- Turns a motor's steady rotation into the swing of a brush, 30 degrees each way, once a second.
- Datum: the brush shaft's axis. The shaft is 6 mm, with a flat on top for a screw.
- Crank: its axis lies 36 mm to the side, and its 4 mm steel pin runs on an 18 mm radius.
- Along the shaft there are 7.0 mm between a bush's flange and the crank's face.
- Load: light in running; 100 N at the pin if the motor stalls in mid-swing, and more towards the ends of the swing.
- Nobody will oil it.
- 200 a year.

A pin on an 18 mm radius, 36 mm away, swings a slotted arm by asin(18 / 36) = 30 degrees each way, so no link is needed. The pin moves between 18 and 54 mm from the shaft. The slot gives it 1 mm more at each end, and is 4.3 wide for the 4 mm pin.

Steel slides in that slot all day without oil. Phosphor bronze bears this, so the whole rocker is milled from it, 6 mm thick in the 7 mm of room.

The arm is 12 mm high, which leaves 3.85 mm above and below the slot. Stalled in mid-swing, with the pin at the far end, each strip carries 50 N: 50 x 19 / 14.8 mm³ = 64 MPa in bending, which is safe.

An M3 set screw on the shaft's flat holds the rocker. It can't be trusted to hold in a stall: in mid-swing, with the pin at the far end, it must take 100 N x 54 mm = 5.4 N m, which is too much for an M3 screw on a 6 mm shaft, and near the ends of the swing it must take more still. Either stall may make it slip, and it must then be reset. So the motor's current must be limited, until a stall in mid-swing puts no more than 20 N on the pin: 20 N x 54 mm = 1.1 N m, which the screw holds. Running is light and needs no more. Near the ends of the swing a stall may make it slip even then.

The part in build123d (millimetres):

```python
"""Rocker."""

from build123d import *

UP = (0, 0, 1)
REAR = (0, 1, 0)
LEAD_IN = 0.4
CRANK_X = 36
CRANK_R = 18
ROCKER_T = 6
FROM_TOP = (Align.CENTER, Align.CENTER, Align.MAX)
CUT = Mode.SUBTRACT


def xz(y):
    return Plane.XZ.offset(-y)


def facing(point, way, across=None):
    """The place at point whose z looks along way, and whose x along across."""
    return Plane(origin=point, x_dir=across, z_dir=way).location


def spots(way, points):
    return [facing(p, way) for p in points]


def outline(plane, corners):
    """A sketch of straight sides; a corner's third number is its radius."""
    with BuildSketch(plane) as sketch:
        with BuildLine():
            Polyline(*[c[:2] for c in corners], close=True)
        make_face()
        for u, v, r in (c for c in corners if len(c) == 3 and c[2]):
            fillet(sketch.vertices().sort_by_distance((u, v, 0))[0], r)
    return sketch.sketch


def slot(plane, a, b, w):
    with BuildSketch(plane) as sketch:
        SlotCenterPoint(((a[0] + b[0]) / 2, (a[1] + b[1]) / 2), b, w)
    return sketch.sketch


def drilled(d, depth, way=UP, points=((0, 0, 0),)):
    """Holes in a face that looks along way."""
    with Locations(*spots(way, points)):
        Cylinder(d / 2, depth, align=FROM_TOP, mode=CUT)


def seated(d, depth, way, points):
    """Fitted bores, each with its lead-in."""
    drilled(d, depth, way, points)
    with Locations(*spots(way, points)):
        Cone(d / 2, d / 2 + LEAD_IN, LEAD_IN, align=FROM_TOP, mode=CUT)


tip = CRANK_X + CRANK_R + 7
with BuildPart() as rocker:
    extrude(outline(xz(0), [(-8, -8, 7), (8, -8, 8), (16, -6, 8), (tip, -6, 5), (tip, 6, 5), (16, 6, 8), (8, 8, 8), (-8, 8, 7)]), ROCKER_T, dir=REAR)
    seated(6, ROCKER_T, REAR, [(0, ROCKER_T, 0)])
    extrude(slot(xz(0), (CRANK_X - CRANK_R - 1, 0), (CRANK_X + CRANK_R + 1, 0), 4.3), ROCKER_T, dir=REAR, mode=CUT)
    drilled(3, 8, UP, [(0, ROCKER_T / 2, 8)])

result = rocker.part
```
